- Job: the hinge-side post of a fixed frame between a server rack and its heavy, water-cooled door. It also closes the air path on that side.
- Datum: unit centreline, floor, and the front face that the hinges bolt to.
- Ends: top and bottom rails, 177 deep, at heights 2018 and 20.
- Hinges: eight M5 screws, 381 from centre, in pairs 90 apart centred at heights 240.4, 790.4, 1290.4 and 1840.4.
- Door seal: soft foam, to be pressed along a line 367 from centre, 22 in front of the hinge face, from height 56 to 1996.
- Rear face, 177 behind the hinge face: M5 screws 386 from centre at heights 99, 669, 1369 and 1939, and a foam strip 14 wide centred at 368.
- Limit: 400 from centre.
- Load: 1180 N down; 290 N pull at the top hinge with the door open.
- Indoors; 500 a year.

One folded section can do every job here: a web for depth, a rear flange for the rack side, a front flange for the hinges and a lip for the seal. I make it from 2 mm DC01, laser cut, bent on a press brake, welded to the rails and powder coated.

The web stands 399 from centre. The rear flange is 38 wide, which just reaches the inner edge of the foam strip at 361. The front flange turns forward into a lip whose 2 mm edge presses the foam on a narrow line. The lip stops at 56 and 1996, where the rails' own lips take over.

With the door open, the top hinge pulls 17 mm from the web's middle. Over a hinge 120 long that gives 290 × 17 ÷ (120 × 2² ÷ 6) = 62 MPa, which is low for this steel.

All twelve screw holes are 6.4 mm, for M5 clinch nuts, because 2 mm of sheet holds too little thread.

The model, in CadQuery:

```python
"""Hinge upright. The face that the hinges bolt to lies at y = 10, and y runs toward the rack."""

import cadquery as cq

HEAVY = 2
PLATE = 3
SIDES = (-1, 1)
CLINCH_HOLE = 6.4
FRAME_X, FRAME_FRONT, FRAME_REAR, FRAME_BOTTOM, FRAME_TOP = 399, 10, 187, 20, 2018
FRAME_MID = (FRAME_BOTTOM + FRAME_TOP) / 2
LIP_X, LIP_BOTTOM, LIP_TOP, LIP_Y = 367, 55, 1997, -12  # middle and edge of the lip that presses the door seal
REAR_SIDE = 38
BRACKET_DZ = 635
BRACKET_SCREW_X = 386
BRACKET_PITCH = 570
MID = 1030
HINGE_X = -391
HINGE_ZS = [MID + dz for dz in (-800, -250, 250, 800)]
BARREL_DZ = 46
WASHER_T = 1.6
KNUCKLE_L = 68
LEAF_SCREW_X = 10
LEAF_PITCH = 90
KNUCKLE_DZ = BARREL_DZ - WASHER_T - KNUCKLE_L / 2

side = -1


def pierced(part, d, y, places, reach=4.5):
    """Holes through the one wall that lies at y, at places (x, z)."""
    holes = cq.Workplane("XZ", origin=(0, y, 0)).pushPoints(places).circle(d / 2).extrude(reach, both=True)
    return part.cut(holes)


BRACKET_SCREWS = [(side * BRACKET_SCREW_X, FRAME_MID + up * BRACKET_DZ + end * BRACKET_PITCH / 2)
                  for up in SIDES for end in SIDES]
LEAF_SCREWS = [(HINGE_X + LEAF_SCREW_X, z + KNUCKLE_DZ + end * LEAF_PITCH / 2) for z in HINGE_ZS for end in SIDES]

# Rear flange, web, front flange and lip
web_out, web_in = side * FRAME_X, side * (FRAME_X - HEAVY)
lip_out, lip_in = side * (LIP_X + HEAVY / 2), side * (LIP_X - HEAVY / 2)
flange = side * (FRAME_X - REAR_SIDE)

upright = (
    cq.Workplane("XY", origin=(0, 0, FRAME_BOTTOM))
    .polyline([
        (flange, FRAME_REAR),
        (web_out, FRAME_REAR),
        (web_out, FRAME_FRONT),
        (lip_out, FRAME_FRONT),
        (lip_out, LIP_Y),
        (lip_in, LIP_Y),
        (lip_in, FRAME_FRONT + HEAVY),
        (web_in, FRAME_FRONT + HEAVY),
        (web_in, FRAME_REAR - HEAVY),
        (flange, FRAME_REAR - HEAVY),
    ])
    .close()
    .extrude(FRAME_TOP - FRAME_BOTTOM)
)

# Bends: inner radius HEAVY, outer radius 2 * HEAVY
for x, y, radius in [
    (web_out, FRAME_REAR, 2 * HEAVY),
    (web_in, FRAME_REAR - HEAVY, HEAVY),
    (web_out, FRAME_FRONT, 2 * HEAVY),
    (web_in, FRAME_FRONT + HEAVY, HEAVY),
    (lip_in, FRAME_FRONT + HEAVY, 2 * HEAVY),
    (lip_out, FRAME_FRONT, HEAVY),
]:
    upright = upright.edges(cq.selectors.NearestToPointSelector((x, y, FRAME_MID))).fillet(radius)

# the lip ends at the lips of the top and bottom rails
notch = cq.Workplane("XY").box(2 * LIP_X + 3 * HEAVY, 60, 60, centered=(True, True, False))
upright = (
    upright
    .cut(notch.translate((0, 0, LIP_BOTTOM + HEAVY / 2 - 60)))
    .cut(notch.translate((0, 0, LIP_TOP - HEAVY / 2)))
)

upright = pierced(upright, CLINCH_HOLE, FRAME_REAR, BRACKET_SCREWS)
result = pierced(upright, CLINCH_HOLE, FRAME_FRONT, LEAF_SCREWS)
```
